This is the upper of two plates, 50 mm apart, that hold a drone's four arms; we build 60 drones a year. From the centre, x runs aft and y right. The arms lie on the diagonals. On each, M4 bolts pass 79 and 125 mm out, 25.5 to either side, through clamps 10 mm thick, and one M4 screw passes on the diagonal at 125. M4 spacers stand at x ±110, y ±45. A battery tray is screwed to M4 press nuts with 6.4 mm shanks at x -76 and 96, y ±17. Its skirt, 127 × 79 inside, surrounds the centre, where hands must reach the circuit board below. A power socket, 11 × 23, passes at x -104 with M3 screws at y ±18, and stays on its leads when the plate comes off. A 6.35 mm antenna stud passes at y -102. Each arm may lift 150 N at 720 mm.

The plate is a flat part full of holes, so I rout it from 3 mm phenolic laminate.

It is an octagon 234 mm across. Its slanted edges lie 133.6 mm from the centre, just past the clamps, which end at 130. The hatch is 124 × 76 mm, 1.5 inside the tray's skirt all round. Its 22 mm corners keep 16 mm of material to the nearest clamp bolt's hole.

The socket's opening is 24 mm wide and runs out to the edge, so the plate lifts away and leaves the socket on its leads.

With all arms lifting, two of them bend the pair of plates with 2 × 150 N × 509 mm. Over the 53 mm between the plates' middles that is 2.9 kN. The weakest cut runs lengthwise through hatch and socket opening and keeps 268 mm², so the mean stress is 11 MPa, which the laminate bears easily.

The model, in FreeCAD:

```python
"""Top plate."""

import FreeCAD as App
import Part
from FreeCAD import Vector

SIDES = (-1, 1)
CLEAR = {3: 3.4, 4: 4.5, 5: 5.5}  # clearance holes by thread
ARM_ANGLES = (225, 315, 45, 135)
PLATE_T = 3
PLATE_HALF, PLATE_FLAT = 117, 72
CLAMP_RS = (79, 125)
CLAMP_BOLT = 25.5
SPACER_AT = (110, 45)
HATCH_L, HATCH_W, HATCH_R = 124, 76, 22  # opening of the top plate, shut by the battery tray
TRAY_SCREWS = [(x, side * 17) for x in (-76, 96) for side in SIDES]
PRESS_NUT_D = 6.4
MAIN_AT, MAIN_CUT, MAIN_HOLES = (-104, 0), (15, 24), 36
UPPER_ANTENNA = (0, -102)
ANTENNA_HOLE = 6.5


def both_sides(half):
    """A plan outline from its half, given as (x, half width) from front to rear."""
    return [(x, -y) for x, y in half] + [(x, y) for x, y in reversed(half)]


def around(x, y):
    """The point (x, y) of an arm's frame, on each of the arms."""
    turns = [App.Rotation(Vector(0, 0, 1), angle) for angle in ARM_ANGLES]
    return [tuple(turn.multVec(Vector(x, y, 0)))[:2] for turn in turns]


def round_corners(solid, radius):
    """Fillet the upright edges of a plate."""
    return solid.makeFillet(radius, [e for e in solid.Edges if e.BoundBox.ZLength > PLATE_T / 2])


def rounded_box(x, y, length, width, radius):
    """A plate-thick box with rounded corners, from its low corner."""
    return round_corners(Part.makeBox(length, width, PLATE_T, Vector(x, y, 0)), radius)


def holes(places, diameter):
    return [Part.makeCylinder(diameter / 2, PLATE_T, Vector(x, y, 0)) for x, y in places]


CLAMP_BOLTS = [(r, side * CLAMP_BOLT) for r in CLAMP_RS for side in SIDES]
SPACERS = [(x * SPACER_AT[0], y * SPACER_AT[1]) for x in SIDES for y in SIDES]


def octagon(half, flat):
    return both_sides([(-half, flat), (-flat, half), (flat, half), (half, flat)])


def centre_plate():
    """What both plates share: the outline and the holes for clamps and spacers."""
    points = [Vector(x, y, 0) for x, y in octagon(PLATE_HALF, PLATE_FLAT)]
    outline = Part.Face(Part.makePolygon(points + points[:1]))
    plate = round_corners(outline.extrude(Vector(0, 0, PLATE_T)), 8)
    clamps = [place for bolt in CLAMP_BOLTS for place in around(*bolt)]
    return plate.cut(holes(clamps + SPACERS, CLEAR[4]))


cuts = [rounded_box(-HATCH_L / 2, -HATCH_W / 2, HATCH_L, HATCH_W, HATCH_R)]
cuts += holes(TRAY_SCREWS, PRESS_NUT_D)
cuts += holes([UPPER_ANTENNA], ANTENNA_HOLE)
# open to the edge: the plate lifts off and leaves the socket on its leads
cuts.append(
    rounded_box(
        MAIN_AT[0] + MAIN_CUT[0] / 2 - PLATE_HALF,
        MAIN_AT[1] - MAIN_CUT[1] / 2,
        PLATE_HALF,
        MAIN_CUT[1],
        3.5,
    )
)
cuts += holes([(MAIN_AT[0], MAIN_AT[1] + side * MAIN_HOLES / 2) for side in SIDES], CLEAR[3])
cuts += holes(around(CLAMP_RS[1], 0), CLEAR[4])

result = centre_plate().cut(cuts)
Part.show(result)
```
